One of these stands on each side of a driverless 1,400 kg forklift and joins its upright body to a low leg. Positions are x forward from the steering axis and z up from the floor, in mm.

- Load wheel axle: 50 mm spigot at (1144, 105).
- Mast rail lies along the inner face, x −70 to 1247, z 41 to 179.
- Worst leg bending: wheel pushes up 8.7 kN while a mast roller presses 20 kN down at x = 448.
- Battery, 190 wide and 420 high on a 10 mm shelf, slides through sideways; centre x = 83, shelf underside z = 750.
- Stop button at (114, 1250), with a contact block 29 × 38 mm across behind it; lamp at (182, 1306).
- A scanner needs a free view behind x = −89 between z = 77 and 117.
- Console lies on top, falling 27.5° rearward from (69, 1350).
- At least 30 mm floor clearance.
- Same part left and right; 600 a year.

The leg and body meet where bending is high, so I make them one plate and avoid a weld there. It is laser-cut S355, 25 mm thick, then drilled and tapped.

The leg web is 192 mm tall. Its moment is 8.7 kN × 0.696 m = 6.1 kN m; with 25 × 192² / 6 = 153,600 mm³ that gives 39 MPa. A sloping gusset with a 10 mm radius leads the leg into the body.

The battery window is 198 × 445 with 8 mm corners: 4 mm free on each side, 15 above. The button hole is 56 mm, so the contact block passes through. The axle bore is 50.4. At scanner height the rear edge stops at x = −88.6.

Every hole in the face goes right through, and the tapped holes in the edges sit at mid-thickness, so one part fits both sides. The lowest edge is 35 mm above the floor.

The part in FreeCAD (millimetres):

```python
"""Side frame. Body side and leg web in one plate."""

import FreeCAD as App
import Part
from FreeCAD import Vector
from math import radians, sqrt, tan

WHEELBASE = 1144
HEAVY = 25
FRAME_Y = 495  # inner face of the side frames: an 800 pallet has 45 to spare on each side between the rails
FRAME_OUT = FRAME_Y + HEAVY
BODY_TOP = 1350
SHOULDER_X, SLOPE = 69, 27.5  # where the console meets the flat top
SEAM_X = -96
FRAME_BACK, FRAME_FRONT = -45, 216
GUSSET = [(385, 233), (350, 342)]
SLOT_Z = 77
BLOCK_Z = 117
CAP_Z = 237
BALLAST_Z = CAP_Z + HEAVY
RISER_X = -40
FRAME_WAY_Z = 208
WINDOW_AT, WINDOW = (83, 972.5), (198, 445, 8)  # for the filler and the valves on the near side, for the battery on the far side
LEG_TOP = 233
LEG_BOTTOM = 41
LEG_NOSE = 1259
RECESS_BACK = -139
RECESS_FRONT = -5
KEEL_Z, KEEL = 35, (60, 341)  # the side frames run deeper under the body
HOOD_R = 137
LOAD_R = 105
AXLE_SPIGOT = 50
SCANNER_X = -72
SCANNER_OUT = 62
SCANNER_Y = FRAME_OUT + SCANNER_OUT
SIGHT = 15  # degrees by which each scanner sees in behind the rear corner: their fields meet over the bumper
SCANNER_SCREWS = [(x, 93) for x in (-44, -24)]
SIDE_SCREWS = [(x, z) for x in (-18, 179) for z in (254, 569)]
STOP_AT = (114, 1250)
LAMP_AT = (182, 1306)
STRIP_SCREWS = [(205, 850), (205, 1139)]
ANTENNA_AT = (201, 928)
CHARGE_AT, CHARGE_PITCH = (70, 660), 150  # far side
DOOR_SCREWS = [(x, z) for x in (0, 165) for z in (735, 1209)]
CONSOLE_SCREWS = [(u, s * (FRAME_Y + HEAVY / 2)) for u in (-25, -95) for s in (-1, 1)]
PLATE_Z = 745
PLATE_SCREWS = [(s * (FRAME_Y + HEAVY / 2), z) for s in (-1, 1) for z in (770, 970, 1175)]
PITCH = {3: 0.5, 4: 0.7, 5: 0.8, 6: 1, 8: 1.25, 10: 1.5, 12: 1.75, 16: 2, 24: 3}
X = Vector(1, 0, 0)
Y = Vector(0, 1, 0)
Z = Vector(0, 0, 1)
SIDES = (-1, 1)
CONSOLE = App.Placement(Vector(SHOULDER_X, 0, BODY_TOP), App.Rotation(Y, -SLOPE))


def slope(x):
    return BODY_TOP - (SHOULDER_X - x) * tan(radians(SLOPE))


def sight(y):
    """The x ahead of which all must stay at the scanners' height."""
    return SCANNER_X - (SCANNER_Y - y) * tan(radians(SIGHT))


def drill(part, points, out, d, depth):
    """Plain holes into the face that looks toward out."""
    for p in points:
        part = part.cut(Part.makeCylinder(d / 2, depth, p, out * -1))
    return part


def blind(part, points, out, d, depth):
    """Drilled holes that end in the drill's point."""
    part = drill(part, points, out, d, depth)
    for p in points:
        part = part.cut(Part.makeCone(d / 2, 0, 0.3 * d, p - out * depth, out * -1))
    return part


def tap(part, points, out, d, depth):
    """Blind threads: the core hole goes three pitches deeper."""
    part = drill(part, points, out, d, depth)
    return blind(part, points, out, round(d - PITCH[d] + 0.01, 1), depth + 3 * PITCH[d])


y, ramp = HEAVY / 2, LEG_BOTTOM - KEEL_Z

# the hood's arc runs from the nose back to the top of the leg
hood_back = WHEELBASE - sqrt(HOOD_R ** 2 - (LEG_TOP - LOAD_R) ** 2)
nose_top = LOAD_R + sqrt(HOOD_R ** 2 - (LEG_NOSE - WHEELBASE) ** 2)
corners = [Vector(x, -y, z) for x, z in [
    (hood_back, LEG_TOP), GUSSET[0],
    GUSSET[1], (FRAME_FRONT, GUSSET[1][1]), (FRAME_FRONT, BODY_TOP), (SHOULDER_X, BODY_TOP), (FRAME_BACK, slope(FRAME_BACK)),
    (FRAME_BACK, PLATE_Z - 20), (SEAM_X + 6, BALLAST_Z), (SEAM_X + 6, LEG_TOP), (RECESS_BACK, LEG_TOP),
    (RECESS_BACK, BLOCK_Z), (sight(FRAME_OUT), BLOCK_Z), (sight(FRAME_OUT), SLOT_Z), (RECESS_FRONT, SLOT_Z), (RECESS_FRONT, LEG_BOTTOM),
    (KEEL[0], LEG_BOTTOM), (KEEL[0] + ramp, KEEL_Z), (KEEL[1] - ramp, KEEL_Z), (KEEL[1], LEG_BOTTOM),
    (LEG_NOSE, LEG_BOTTOM), (LEG_NOSE, nose_top)]]
hood = Part.Arc(corners[-1], Vector(WHEELBASE, -y, LOAD_R + HOOD_R), corners[0]).toShape()
frame = Part.Face(Part.Wire(Part.makePolygon(corners).Edges + [hood])).extrude(Y * HEAVY)
for (x, z), r in ((GUSSET[0], 10), (GUSSET[1], 5), ((FRAME_FRONT, GUSSET[1][1]), 12)):
    frame = frame.makeFillet(r, [e for e in frame.Edges if e.CenterOfMass.distanceToPoint(Vector(x, 0, z)) < 0.01])

for (x, z), d in (((WHEELBASE, LOAD_R), AXLE_SPIGOT + 0.4), (STOP_AT, 56), (LAMP_AT, 36), (CHARGE_AT, 44), ((RISER_X, FRAME_WAY_Z), 34), (ANTENNA_AT, 7)):
    frame = drill(frame, [Vector(x, y, z)], Y, d, HEAVY)

width, height, radius = WINDOW
window = Part.makeBox(width, HEAVY, height, Vector(WINDOW_AT[0] - width / 2, -y, WINDOW_AT[1] - height / 2))
window = window.makeFillet(radius, [e for e in window.Edges if abs(e.Length - HEAVY) < 0.01])
frame = frame.cut(window)

frame = drill(frame, [Vector(x, y, z) for x, z in SIDE_SCREWS], Y, 10, HEAVY)
frame = drill(frame, [Vector(x, y, z) for x, z in SCANNER_SCREWS + DOOR_SCREWS + [(CHARGE_AT[0] + s * CHARGE_PITCH / 2, CHARGE_AT[1]) for s in SIDES]], Y, 6, HEAVY)
frame = drill(frame, [Vector(x, y, z) for x, z in STRIP_SCREWS], Y, 5, HEAVY)
frame = tap(frame, [Vector(FRAME_BACK, 0, z) for _, z in PLATE_SCREWS[:3]], X * -1, 6, 14)
frame = tap(frame, [CONSOLE.multVec(Vector(u, 0, 0)) for u, _ in CONSOLE_SCREWS[::2]], CONSOLE.Rotation.multVec(Z), 6, 15)

result = frame
Part.show(result)
```
